When power fails, a pin must stop a robot joint's motor shaft by catching this disc, at any speed up to 3030 rpm. The disc sits on an 18 mm shaft between two bronze washers, 23 mm outside, pressed with 50 to 200 N; once caught it must let the shaft slip, at up to 0.84 N m, until the arm stands. The pin moves along the shaft, weighs 1.9 g, is driven by 0.4 N, and has a square-edged collar 10 mm across, centred 17.5 mm from the shaft's axis. The space is dry and closed, and 280 discs are needed a year.

Time decides the shape. To pass a 1.5 mm disc the pin needs √(2 × 1.5 mm × 1.9 g/0.4 N) = 3.8 ms. With three catching points the collar has 86° of free gap between them, which is 4.7 ms at 3030 rpm. Four points would leave only 56°, or 3.1 ms, and the pin could be knocked back.

- **Points.** They reach 14 mm radius, 1.5 mm past the collar's inner edge. The round body stops at 11.7 mm, so the collar clears it by 0.8 mm.
- **Friction face.** The body just covers the 23 mm washers. Its bore is a plain 18.25 mm circle, so nothing locks it to the shaft and it can slip.
- **Strength.** The round collar meets a point's rounded corner at a slant, so its push passes the shaft's axis at only 10.5 mm, and 0.84 N m puts 80 N on one point. The roots have 0.8 mm fillets against the repeated blows.

It is laser cut from C45 sheet and hardened, because the points' edges take the impact, then blackened.

The model, in CadQuery:

```python
"""Brake disc."""

import math
import cadquery as cq

SHAFT_TAIL = 18
BRAKE_T = 1.5
BRAKE_ROOT = 11.7
BRAKE_TIP = 14
BRAKE_POINTS = 3


def make_brake_disc():
    """Three points for the brake pin to catch. Between two of them the collar has 86 degrees, or 4.7 ms at the motor's top speed of 3030 rpm.
    Its bore is round: once it is caught, the shaft slips in it until the arm stands."""
    point = (
        cq.Workplane("XY")
        .polyline([(BRAKE_ROOT - 1, 2), (BRAKE_TIP, 1), (BRAKE_TIP, -1), (BRAKE_ROOT - 1, -2)])
        .close()
        .extrude(BRAKE_T)
        .edges("|Z")
        .edges(">X")
        .fillet(0.5)
    )
    disc = cq.Workplane("XY").circle(BRAKE_ROOT).extrude(BRAKE_T)
    for i in range(BRAKE_POINTS):
        disc = disc.union(point.rotate((0, 0, 0), (0, 0, 1), i * 360 / BRAKE_POINTS))
    disc = (
        disc.edges("|Z")
        .filter(lambda e: abs(math.hypot(e.Center().x, e.Center().y) - BRAKE_ROOT) < 0.01)
        .fillet(0.8)
    )
    bore = cq.Workplane("XY").circle(SHAFT_TAIL / 2 + 0.125).extrude(BRAKE_T)
    return disc.cut(bore)


result = make_brake_disc()
```
